The front caster of a 3.25 kg floor robot swivels about an upright pin; this is that pin. Heights are in mm above the floor, on the swivel axis.

- Below, it is pressed into a plastic fork, in a blind hole of 3.92 diameter from z 24 to 33.9, with crush ribs.
- Above, it turns in a plain plastic boss, bored 4.15, from z 34 to 43.
- A DIN 6799 retaining clip, size 3.2 and 0.6 thick, lies on the boss and keeps the caster from falling out when the robot is lifted. The clip needs some play.
- Round the clip there is a hole of 10 diameter, open above, in a steel weight that is put on after the clip. Keep below z 50.
- Worst load: 21 N sideways at z 10, when the caster strikes a door bar under full drive.
- Wet floors.
- 50,000 a year.

Bending sizes the pin. The blow at z 10 acts 24 mm below the boss, so 21 × 24 = 504 N mm reaches the pin where it leaves the fork. At 4 mm diameter that is 80 MPa, which low-carbon steel carries easily.

Cold heading from wire suits 50,000 short pins a year and wastes almost nothing; only the clip's groove is turned. Zinc plating guards against mop water.

The pin is 22 mm long. Nearly 10 mm sits in the fork with 0.08 mm of interference, and 9 mm turn in the boss with 0.15 mm of play. The groove, 3.2 mm in diameter and 0.65 mm wide, starts 19.2 mm up. That puts the clip 0.2 mm above the boss, so the caster swivels freely. The groove lies above the boss, where no bending reaches it. Chamfers of 0.5 mm at both ends help the pin into fork and boss.

The part in build123d (millimetres):

```python
"""Caster stem. z = 0 is its lower end, 24 above the floor."""

from build123d import *

STEM_D, STEM_Z, STEM_L, CASTER_BOSS_Z = 4, 24, 22, 43


def rounded(outline, *corners):
    """The outline with the corner nearest each (x, y, radius) rounded."""
    with BuildSketch() as sketch:
        add(outline)
        for x, y, r in corners:
            fillet(sketch.vertices().sort_by_distance((x, y, 0))[0], r)
    return sketch.sketch


def poly(*points):
    """A polygon; a third number rounds that corner."""
    flat = [p[:2] for p in points]
    clockwise = sum(a[0] * b[1] - b[0] * a[1] for a, b in zip(flat, flat[1:] + flat[:1])) < 0
    with BuildSketch() as sketch:
        Polygon(*(flat[::-1] if clockwise else flat), align=None)
    return rounded(sketch.sketch, *(p for p in points if len(p) == 3))


def spun(*profile, at=(0, 0)):
    """The profile (radius, z) revolved about an upright axis."""
    return Pos(*at) * revolve(Plane.XZ * poly(*profile), Axis.Z, mode=Mode.PRIVATE)


PIN_CHAMFER = 0.5
STEM_GROOVE = (3.2, CASTER_BOSS_Z + 0.2 - STEM_Z, 0.65)  # for the E-clip DIN 6799 3.2

r, (groove, start, width) = STEM_D / 2, STEM_GROOVE
with BuildPart() as stem:
    add(spun((0, 0), (r - PIN_CHAMFER, 0), (r, PIN_CHAMFER), (r, start), (groove / 2, start), (groove / 2, start + width), (r, start + width),
             (r, STEM_L - PIN_CHAMFER), (r - PIN_CHAMFER, STEM_L), (0, STEM_L)))

result = stem.part
```
